A soft finger hangs from this holder and gets its air through it. Datum: underside, middle of the finger's root (x right, y back, z up; mm). 600 a year.
- Finger: a square rubber root with a 12 mm mouth, a 16 mm neck, and a flange 19.6 mm wide and 3 thick. A 2 mm frame with a 16.2 mm hole clamps it from below, on M2.5 × 8 countersunk screws at (15, -7), (-13.5, 9.5) and (-13.5, -2.2).
- The seal must hold from -70 to +120 kPa, however hard the screws are turned.
- Slide: M4 screws from above at (-13, 19) and (-3, 19). The slide's roof starts at z 7; its front is at y 14.5, with walls at y 24.2 and x 1.2. Where the front meets the wall at x 1.2, the slide's corner is bevelled 1.3 mm at 45°, which leaves room for a radius on the holder.
- Air: an M5 elbow on the left side at y 3, z 9.
- Load: 50 N upward at the root.

Threads, a sealing face and airways in one small piece point to milled 6061-T6, 13 mm high.

The seal is set by depth, not by torque. The flange is 3 mm thick and its seat 2.5 deep, so it is squeezed by a sixth when the frame meets the metal. The seat is 21 mm wide, which gives the rubber room to spread. In its middle I leave a square spigot of 11.8 mm that fills the mouth and runs 2 mm below the underside. Between it and the frame's hole only 2.2 mm is open, so the flange can't slip out, and vacuum can't draw the neck shut.

Air comes in from the left through a 2.5 mm drilling and turns down through the spigot, two straight holes with no plug.

At the back the body drops to a tongue 7 mm high that fits under the slide's roof, threaded M4 right through. The outline narrows toward it.

The model, in FreeCAD:

```python
"""Front holder."""

import math

import FreeCAD as App
import Part
from FreeCAD import Vector

LEFT = Vector(-1, 0, 0)
UP = Vector(0, 0, 1)
DOWN = Vector(0, 0, -1)
LEAD_IN = 0.3
PITCH = {1.6: 0.35, 2.5: 0.45, 3: 0.5, 4: 0.7, 5: 0.8}
RUN_OUT = 2  # pitches drilled beyond a blind thread
PORT = 5
PORT_DEPTH = 4.8
AIRWAY = 2.5
SPIGOT = (11.8, 2)
FLANGE_SEAT = (21, 6)
SPIGOT_L = 2  # the spigot runs on into the neck, and leaves the flange a gap of only 2.2 to escape by
SEAT_DEPTH = 2.5
HOLDER_H, HOLDER_EDGE = 13, 0.8
MOUNT_PITCH = 10
SLIDE_LEFT = -10
SLIDE_FRONT = -4.5
TONGUE_H = 7
TONGUE_RIGHT = 9
TONGUE_BACK = 5
TONGUE_R = 2.5
FRONT_MOUNTS = [(-MOUNT_PITCH / 2, 0), (MOUNT_PITCH / 2, 0)]
MOUNT_X, MOUNT_Y = -8, 19
HOLDER_LEFT, HOLDER_BACK, HOLDER_FRONT = MOUNT_X + SLIDE_LEFT, MOUNT_Y + SLIDE_FRONT - 0.1, -11.5
FRONT_OUTLINE = [(HOLDER_LEFT, -2.5, 1), (-8, HOLDER_FRONT, 1), (24, HOLDER_FRONT, 0), (25.5, -10, 0), (25.5, -7, 1),
                 (4.5, HOLDER_BACK, 0), (HOLDER_LEFT, HOLDER_BACK, 0)]  # it narrows toward its slide
TONGUE = [(MOUNT_X + TONGUE_RIGHT, HOLDER_BACK, 2.1), (MOUNT_X + TONGUE_RIGHT, MOUNT_Y + TONGUE_BACK, TONGUE_R),
          (HOLDER_LEFT, MOUNT_Y + TONGUE_BACK, 1)]
TONGUE_THREADS = [(MOUNT_X + x, MOUNT_Y + y) for x, y in FRONT_MOUNTS]
FEED_Y, FEED_Z = 3, 9
FRAME_SCREWS, FRAME_THREAD = [(15, -7), (-13.5, 9.5), (-13.5, -2.2)], 7


def outline(corners, z=0):
    """A face through corners (u, v, radius)."""
    points = [Vector(u, v, z) for u, v, _ in corners]
    edges, starts, ends = [], [], []
    for i, point in enumerate(points):
        radius = corners[i][2]
        if not radius:
            starts.append(point)
            ends.append(point)
            continue
        back = (points[i - 1] - point).normalize()
        ahead = (points[(i + 1) % len(points)] - point).normalize()
        half = back.getAngle(ahead) / 2
        reach = radius / math.tan(half)
        middle = point + (back + ahead).normalize() * (radius / math.sin(half) - radius)
        starts.append(point + back * reach)
        ends.append(point + ahead * reach)
    for i, point in enumerate(points):
        if corners[i][2]:
            radius = corners[i][2]
            back = (points[i - 1] - point).normalize()
            ahead = (points[(i + 1) % len(points)] - point).normalize()
            half = back.getAngle(ahead) / 2
            middle = point + (back + ahead).normalize() * (radius / math.sin(half) - radius)
            edges.append(Part.Arc(starts[i], middle, ends[i]).toShape())
        edges.append(Part.LineSegment(ends[i], starts[(i + 1) % len(points)]).toShape())
    return Part.Face(Part.Wire(edges))


def oblong(width, height, radius, u=0, v=0):
    return [(u + a * width / 2, v + b * height / 2, radius) for a, b in ((-1, -1), (1, -1), (1, 1), (-1, 1))]


def square(size):
    return oblong(size[0], *size)


def drilled(part, way, point, diameter, depth):
    """The part with a hole at a point of a face that looks that way."""
    return part.cut(Part.makeCylinder(diameter / 2, depth, point - way * depth, way))


def tapped(part, way, point, size, depth):
    part = drilled(part, way, point, size, depth)
    return drilled(part, way, point, size - PITCH[size], depth + RUN_OUT * PITCH[size])


def rim(part, z):
    """The edges that lie at that height."""
    return [e for e in part.Edges if abs(e.CenterOfMass.z - z) < 0.001]


def flange_seat(holder):
    """The groove for a finger's flange, round the spigot that holds its mouth open."""
    holder = holder.cut(outline(square(FLANGE_SEAT)).extrude(UP * SEAT_DEPTH))
    spigot = outline(square(SPIGOT), -SPIGOT_L).extrude(UP * (SPIGOT_L + SEAT_DEPTH))
    spigot = spigot.makeChamfer(LEAD_IN, rim(spigot, -SPIGOT_L))
    return holder.fuse(spigot).removeSplitter()


holder = outline(FRONT_OUTLINE).extrude(UP * HOLDER_H)
holder = holder.makeChamfer(HOLDER_EDGE, rim(holder, HOLDER_H))
holder = holder.fuse(outline(FRONT_OUTLINE[:-1] + TONGUE).extrude(UP * TONGUE_H)).removeSplitter()
holder = flange_seat(holder)
for x, y in TONGUE_THREADS:
    holder = drilled(holder, UP, Vector(x, y, TONGUE_H), 4, TONGUE_H)
for x, y in FRAME_SCREWS:
    holder = tapped(holder, DOWN, Vector(x, y, 0), 2.5, FRAME_THREAD)
feed = Vector(HOLDER_LEFT, FEED_Y, FEED_Z)
holder = tapped(holder, LEFT, feed, PORT, PORT_DEPTH)
holder = drilled(holder, LEFT, feed, AIRWAY, -HOLDER_LEFT)
holder = drilled(holder, DOWN, Vector(0, FEED_Y, -SPIGOT_L), AIRWAY, SPIGOT_L + FEED_Z + AIRWAY / 2)

result = holder
Part.show(result)
```
